Side plate of a right-angled link in a hand-set arm. It stands on edge, 65 mm from the link's middle plane, and closes the ends of the ribs. Datum: the first joint's axis on its mating face; z runs into the link, x toward the second joint.

- The first disc is 200 mm across and 4.76 mm thick, the second 160 mm across and 7.94 mm thick. The second's mating face is at x = 150, its axis at z = 138.
- Both discs have a slot 24.5 x 5.6 mm for this plate, centred on their axes.
- Rib ends butt against its inner face: 48 mm wide at x = 0, z = 42 and at x = 108, z = 138, and 76 mm wide at x = 21, z = 138. The last two stand along z.
- Clamp washers pass up to 61.4 mm from the middle plane and must stay free.
- Load: 80 N m in its plane.
- Two per arm, 120 a year.

The small disc sets the width. At the plate's outer face, 67.4 mm off centre, that disc is only 86 mm wide. I make the arm of the plate 80 mm, which leaves 3 mm a side for the weld and still covers the 76 mm rib with 2 mm to spare at each edge.

The foot can be wider on the 200 mm disc, so it is 124 mm. The corner between them is rounded 60 mm outside and 30 mm inside.

In 4.76 mm S355 the 80 mm section sees 16 MPa under 80 N m. The plate's inner face lies at 62.6 mm, so the washers pass with 1.2 mm to spare.

It is laser cut with a 24 mm tab at each end. The ribs only butt against it, so it has no openings.

The part in CadQuery (millimetres):

```python
"""Shoulder outer plate, drawn flat: the link's z is y here, and z = 0 is the middle of the plate's thickness."""

import cadquery as cq

T5 = 4.76
T8 = 7.94
OUTER_TAB = 24
TAB_H = 4

SHOULDER_RISE, SHOULDER_RUN = 138, 150

first, last = T5, T8  # thickness of the first and the last disc
f = 62  # half of its width on the first disc
h = 40  # half of its width further on
out = 60  # radius outside a bend
bend = 30  # radius inside a bend
rise, run = SHOULDER_RISE, SHOULDER_RUN

corners = [(-f, first), (-f, rise + h), (run - last, rise + h), (run - last, rise - h), (f, rise - h), (f, first)]
plate = cq.Workplane("XY").workplane(offset=-T5 / 2).polyline(corners).close().extrude(T5)
plate = plate.edges(cq.selectors.NearestToPointSelector((-f, rise + h, 0))).fillet(out)
plate = plate.edges(cq.selectors.NearestToPointSelector((f, rise - h, 0))).fillet(bend)

first_tab = cq.Workplane("XY").box(OUTER_TAB, 2 * TAB_H, T5).translate((0, first, 0))
last_tab = cq.Workplane("XY").box(2 * TAB_H, OUTER_TAB, T5).translate((run - last, rise, 0))

result = plate.union(first_tab).union(last_tab)
```
